A hollow robot head is carried from a metal frame in its middle, through an opening at each ear. This is the carrier for the right side. Sizes are from the ear's axis; x runs out from the head's centre plane.
- Frame: a flat face at x 25, M4 screws at 7 ahead and 7 behind the axis. Shims of 0.5 to 3.5 take up the head's width.
- Head: a ball of radius 121, wall 3, centred 2 ahead of and 7 below the axis. Opening: an upright oval, 46 x 56. M3 threads lie 35 above and below the axis, square to the skin.
- An ear cover, 78 x 94 outside, hides everything. Its two catches, 10 high, hook outward by 0.9 at x 107.5, 20 ahead and 20 behind.
- Load: half of a 1.2 kg head and of a 50 N push.
- Fitted from outside. 100 a year.

Everything has to go in and be screwed from outside, through the ear. That suggests a cup: an oval tube through the opening, with a floor on the frame and a flange on the head. Sintered PA12 gives this shape, with its ball-shaped flange face, without a tool.

The tube measures 45.2 x 55.2 mm, so it passes the opening with 0.4 mm all round, and has 2.4 mm walls. Its 4 mm floor lies at x 27, which leaves room for a 2 mm shim. A driver reaches the two M4 screws down the open tube.

The flange follows the skin, is 3 mm thick and spreads the load 6 mm round the opening. Two lobes reach the M3 threads, and end 41 mm from the axis, still under the ear cover.

Windows 11 mm high in the front and rear walls end at x 108, where the cover's catches hook in. No screw is needed outside.

CAD program (OpenSCAD, mm):

```openscad
// Right strut.

$fn = 96;

SPINE_Y = 22;  // the ears' axis lies in this plane
WALL = 3;
CLEAR_3 = 3.4;
HEAD_Y = 24;
HEAD_Z = 1395;
HEAD_R = 121;
EAR_Y = SPINE_Y;
EAR_Z = 1402;
EAR_OPENING = [46, 56];
HEAD_SCREW_Z = 35;
LEG_X = 22;
LEG_T = 3;
SHIM_T = 2;
STRUT_SCREWS = [-7, 7];
SIDES = [1, -1];

EAR = [0, EAR_Y - HEAD_Y, EAR_Z - HEAD_Z];  // the ears' axis, about the head's centre

LEG_OUT = LEG_X + LEG_T;
CATCH_X = 108;
STRUT_FOOT = LEG_OUT + SHIM_T;

// A rod along x.
module rod(point, d, length) {
    translate(point) rotate([0, 90, 0]) cylinder(d = d, h = length);
}

module slot(w, h) {
    hull()
        for (side = SIDES)
            translate([0, side * (h - w) / 2]) circle(d = w);
}

// The head about its centre: the domed side of the ball, towards +x.
module head_ball(inset) {
    r = HEAD_R - inset;
    rotate([0, 90, 0])
        rotate_extrude($fn = 180)
            polygon(concat(
                [[0, 0]],
                [[r * sin(30), 0]],
                [for (a = [30:-1:0]) [r * sin(a), r * cos(a)]]
            ));
}

module ear_section(more, x, length) {
    translate(EAR + [x, 0, 0])
        rotate([90, 0, 90])
            linear_extrude(length)
                slot(EAR_OPENING[0] + 2 * more, EAR_OPENING[1] + 2 * more);
}

// Above and below an ear opening, square to the skin.
module head_screws(d) {
    for (up = SIDES) {
        spot = EAR + [0, 0, up * HEAD_SCREW_Z];
        point = spot + [sqrt(HEAD_R * HEAD_R - spot * spot), 0, 0];
        rotate([0, acos(point[2] / HEAD_R), atan2(point[1], point[0])])
            translate([0, 0, HEAD_R - 1]) cylinder(d = d, h = 5);
    }
}

// Carries the head, to which its flange is screwed under the ear pod
module right_strut() {
    difference() {
        intersection() {
            union() {
                difference() {
                    union() {
                        ear_section(6, 100, 30);
                        for (up = SIDES)
                            rod(EAR + [100, 0, up * HEAD_SCREW_Z], 12, 30);
                    }
                    head_ball(-0.05);
                }
                ear_section(-0.4, STRUT_FOOT, 130 - STRUT_FOOT);
            }
            head_ball(-WALL);
        }
        ear_section(-2.8, STRUT_FOOT + 4, 110);
        for (y = STRUT_SCREWS)
            rod(EAR + [0, y, 0], 4.5, 40);
        head_screws(CLEAR_3);
        translate(EAR + [CATCH_X - 2.5, 0, 0])
            cube([5, 70, 11], center = true);  // windows for the ear pod's catches
    }
}

right_strut();
```
